Air hose and bus cable enter a positioner's headstock through the middle of its rear cover, and this part holds their cable gland there. The cover is 5 mm steel with a 55 mm hole and four M5 threads on a 126 mm circle round it; the gland has an M50 × 1.5 thread 9 mm long and a hexagon 60 mm across flats and 8 mm high that a spanner must reach. The cables hang down to the floor and are tugged now and then, spatter and dust are about, and 12 are needed a year.

The cover's hole is wider than the gland's thread, and 5 mm of sheet would hold only three turns of it. A separate disc solves both.

I turn it from 6061-T6, 155 mm across and 10 mm thick, with the M50 × 1.5 thread cut in the same chucking. Ten millimetres houses the whole 9 mm thread, with five full turns engaged, so nothing stands out behind.

Four 5.5 mm holes on the 126 mm circle take the cover's M5 screws, with almost 12 mm of metal outside them. The screws lie well outside the gland's hexagon, whose corners reach a radius of 35 mm, but a spanner's handle sweeps over them. They therefore have button heads, 2.75 mm high, which leave it 5 mm of the hexagon to grip. The rims are broken 1 mm. Aluminium is strong enough for a tug on a hose and quick to turn and thread.

The model, in build123d:

```python
"""Cable flange."""

import math
from build123d import *

def ring(count, pcd, start=0):
    """Places on a bolt circle."""
    turns = [math.radians(start + 360 * k / count) for k in range(count)]
    return [(pcd / 2 * math.cos(a), pcd / 2 * math.sin(a)) for a in turns]


CLEAR = {3: 3.4, 4: 4.5, 5: 5.5, 6: 6.6, 8: 9, 10: 11, 12: 13.5, 16: 17.5}
LEAD = 0.5
CABLE_FLANGE = (155, 10)
CABLE_FLANGE_SCREWS = ring(4, 126, 90)
GLAND_THREAD = 50
ADD, CUT = Mode.ADD, Mode.SUBTRACT


def outline(corners, plane=Plane.XY):
    """A sketch through corners (x, y), or (x, y, radius) where they are rounded."""
    points, legs = [Vector(*c[:2]) for c in corners], []
    for k, corner in enumerate(corners):
        here, radius = points[k], corner[2] if len(corner) > 2 else 0
        back, on = (points[k - 1] - here).normalized(), (points[(k + 1) % len(points)] - here).normalized()
        half = math.acos(max(-1, min(1, back.dot(on)))) / 2
        setback = radius / math.tan(half)
        crown = here + (back + on).normalized() * (radius / math.sin(half) - radius) if radius else None
        legs.append((here + back * setback, crown, here + on * setback))
    with BuildSketch(plane) as sketch:
        with BuildLine():
            for k, (start, crown, end) in enumerate(legs):
                if (start - legs[k - 1][2]).length > 1e-6:
                    Line(legs[k - 1][2], start)
                if crown is not None:
                    ThreePointArc(start, crown, end)
        make_face()
    return sketch.sketch


def discs(points, d, start, end, plane=Plane.XY, mode=ADD, taper=0):
    with BuildSketch(plane.offset(start)) as sketch:
        with Locations(*points):
            Circle(d / 2)
    extrude(sketch.sketch, abs(end - start), dir=plane.z_dir * math.copysign(1, end - start), taper=taper, mode=mode)


def holes(points, d, start, end, plane=Plane.XY):
    discs(points, d, start, end, plane, CUT)


def turned(profile, plane=Plane.XY, mode=ADD, at=(0, 0)):
    """Revolves corners (radius, height) about the plane's normal."""
    origin = plane.from_local_coords(at)
    revolve(outline(profile, Plane(origin, x_dir=plane.x_dir, z_dir=-plane.y_dir)), Axis(origin, plane.z_dir), mode=mode)


def bush(bore, outside, start, end, lead=LEAD):
    """Corners of a ring with all four edges broken."""
    a, b = bore / 2, outside / 2
    return [(a + lead, start), (b - lead, start), (b, start + lead), (b, end - lead), (b - lead, end), (a + lead, end), (a, end - lead), (a, start + lead)]


d, thick = CABLE_FLANGE
with BuildPart() as part:
    turned(bush(GLAND_THREAD, d, 0, thick, 1))
    holes(CABLE_FLANGE_SCREWS, CLEAR[5], 0, thick)

result = part.part
```
